A technician reaches the power fuses of a bomb-disposal robot through an opening in the hull's right side, with the wheels on. This cover closes it. Datum: centre of the opening.

- Opening 162 mm long and 101 high, with 10 mm corners, in a 4.76 mm aluminium wall that can be threaded.
- Flat wall round it: 18 mm to a weld seam at the rear, 29 mm above to a frame, and 25 mm in front to a round boss at the lower corner.
- A 2 mm rubber gasket is squeezed to 1.7 mm; IP55 against rain, dust and hose water.
- The middle tyre overlaps part of the cover. Its inner face is 34 mm from the hull wall, so cover, fixings and a spanner must work in that space.
- No load besides the gasket's pressure.
- Yearly need: 40.

The tight dimension is the 34 mm behind the tyre, so the cover is a plain flat sheet with nothing standing out. It is laser-cut from 3.04 mm 5052, tumbled and painted. With the gasket it stands 4.7 mm off the wall, and more than 25 mm stays free for screw heads and a spanner.

It measures 196 × 135 mm, which gives a sealing border of 17 mm all round. The seam at the rear would allow only 1 mm more.

A thin sheet needs its screws close together to press evenly. Ten 4.5 mm holes for M4 lie 8 mm inside the edge, at a pitch of about 60 mm on all four sides. That leaves 9 mm of gasket between the holes' centres and the opening.

The holes are plain, not countersunk, so hexagon heads can be used and turned from the side.

CAD program (OpenSCAD, mm):

```openscad
/*
Side hatch, seen from outside: x runs forward and y up from the ground under the middle axle, so the opening's centre lies at (-179, 277.5).
z runs outward from the face on the gasket.
*/

$fn = 96;

T3 = 3.04;
CLEAR_4 = 4.5;  // ISO 273 medium
SIDE_HATCH = [-277, 210, -81, 345];
SIDE_SCREWS = [
    for (x = [-269, -209, -149, -89], y = [218, 337]) [x, y],
    [-269, 277.5],
    [-89, 277.5]
];  // hexagon heads, for a spanner behind the tyre
r = 6;
eps = 0.01;


module rect(edge, r) {
    translate([edge[0] + r, edge[1] + r])
        offset(r = r)
            square([edge[2] - edge[0] - 2 * r, edge[3] - edge[1] - 2 * r]);
}


module holes(start, end, points, d) {
    for (p = points)
        translate([p[0], p[1], start - eps])
            cylinder(d = d, h = end - start + 2 * eps);
}


difference() {
    linear_extrude(height = T3)
        rect(SIDE_HATCH, r);
    holes(0, T3, SIDE_SCREWS, CLEAR_4);
}
```
